When power fails, an attendant turns a gripper's screw with the thumb, against about 0.016 N m and the motor's detent; in normal use the same part passes the motor's 0.12 N m on to a loose plastic cross. Its underside is the datum: the motor's 4 mm shaft, with a flat 1.5 mm from its axis, comes down to 0.5 mm above it, and the cross, 12 mm across and 2 mm thick with slots 2.5 mm wide, starts 0.2 mm below. A fixed ring of 12.6 mm bore surrounds it up to 2.8 mm, above which there is room 31 mm across between 2.9 and 4.3 mm, open to the thumb on two sides beyond the motor's flank at 12.5 mm from the axis; 1,500 a year, fitted to the motor before both are lowered into place.

One piece can be both thumb wheel and half of the coupling. It is turned from stainless 303 with a knurled rim, and its jaws are milled.

The rim is 30 mm across and 0.8 mm thick, with about 0.3 mm to the parts above and below. It shows 2.5 mm beyond the motor's flank. At its 15 mm radius, 0.016 N m is about 1 N of thumb force, before the detent.

The hub is 12 mm and turns freely in the 12.6 mm ring. Its bore of 4.02 mm is closed by a floor 0.5 mm thick, apart from a 2.5 mm hole. The wheel is pushed on until the shaft's end meets the floor, which sets its height without a gauge. An M2.5 set screw then bears on the flat.

Two jaws, 2.45 mm wide and 1.9 mm long, reach down into the cross. Chamfers on their flanks help them drop in when the motor is lowered and the rim is turned.

CAD program (build123d, mm):

```python
"""Hand wheel. The rim, drawn without its knurl, shows on two sides of the motor; the hub is the motor's half of the coupling.

Origin in the middle of the hub's underside; the jaws reach below it. Names that end in _Z are heights over the gripper's
fingertips, added up through its other parts; the hub's underside is at COUPLING_Z.
"""

from build123d import *

EDGE = 0.3  # broken edges
NUT_TRAVEL = 8.4  # a fifth more than a finger's, which leaves the motor a reserve
RESERVE = 0.5  # of the slider, from the open end to the buffer; play and tolerances come off it, not off the stroke
SUMP_Z, SUMP_D = 34.3, 21  # in the rail, under the slider
BUFFER = (13, SUMP_D - 0.4, 1)  # bore, outside, thickness
SLIDER_ROOF = 0.9
SNAP_LAND = 0.8
SNAP_RING = (11, 13.6, 0.8)
NUT_FLANGE = (12.7, 1.4)
SPRING_L = 10
SLIDER_Z = SUMP_Z + BUFFER[2] + RESERVE
NUT_Z = SLIDER_Z + SNAP_LAND + SNAP_RING[2]
SPRING_Z = NUT_Z + NUT_FLANGE[1]
SLIDER_H = SPRING_Z + SPRING_L + SLIDER_ROOF - SLIDER_Z
ROOF_Z = SLIDER_Z + SLIDER_H + NUT_TRAVEL
THRUST = (8, 16, 5)  # 688; full grip is a fifth of its static rating of 590 N
LOCKNUT_H = 2.2
SHOULDER_T = LOCKNUT_H + 0.2
THRUST_Z = ROOF_Z + SHOULDER_T
RETAINER_Z = THRUST_Z + 2 * THRUST[2]
SCREW_HEAD_T = 1.1
COUPLING_D, JAW_BORE, JAW_W, JAW_H = 12, 7, 2.45, 1.9
CROSS_T = 2
CROSS_GAP = 0.2
CROSS_Z = RETAINER_Z + SCREW_HEAD_T
COUPLING_Z = CROSS_Z + CROSS_T + CROSS_GAP
WHEEL_Z = 77
WHEEL_D = 30
WHEEL_T = 0.8
WHEEL_ROOT, WHEEL_VENT, SET_SCREW_Z = 0.3, 2.5, 75.4
SHAFT_Z = 74.3
SHAFT_D = 4
UP = (Align.CENTER, Align.CENTER, Align.MIN)
DOWN = (Align.CENTER, Align.CENTER, Align.MAX)


def on_face(points, normal):
    return Locations(*[Plane(p, z_dir=normal) for p in points])


def jaws():
    """One half of the coupling: two jaws along x that stand on z = 0, with a lead-in on their flanks."""
    with BuildPart(mode=Mode.PRIVATE) as pair:
        Box(COUPLING_D + 1, JAW_W, JAW_H, align=UP)
        chamfer(pair.edges().filter_by(Axis.X).group_by(Axis.Z)[-1], EDGE)
        Cylinder(COUPLING_D / 2, JAW_H, align=UP, mode=Mode.INTERSECT)
        Hole(JAW_BORE / 2, JAW_H)
    return pair.part


height, pair = WHEEL_Z + WHEEL_T - COUPLING_Z, jaws()
with BuildPart() as wheel:
    Cylinder(COUPLING_D / 2, height, align=UP)
    with Locations((0, 0, height)):
        Cylinder(WHEEL_D / 2, WHEEL_T, align=DOWN)
    fillet(wheel.edges().filter_by(GeomType.CIRCLE).group_by(Axis.Z)[-2].sort_by(SortBy.RADIUS)[0], WHEEL_ROOT)
    with Locations((0, 0, height)):
        CounterSinkHole((SHAFT_D + 0.02) / 2, SHAFT_D / 2 + EDGE, WHEEL_Z + WHEEL_T - SHAFT_Z, 90)
        Hole(WHEEL_VENT / 2, height)
    with Locations(Rotation(180, 0, 0)):
        add(pair)
    with on_face([(COUPLING_D / 2, 0, SET_SCREW_Z - COUPLING_Z)], (1, 0, 0)):
        Hole(2.5 / 2, COUPLING_D / 2 - 1)

result = wheel.part
```
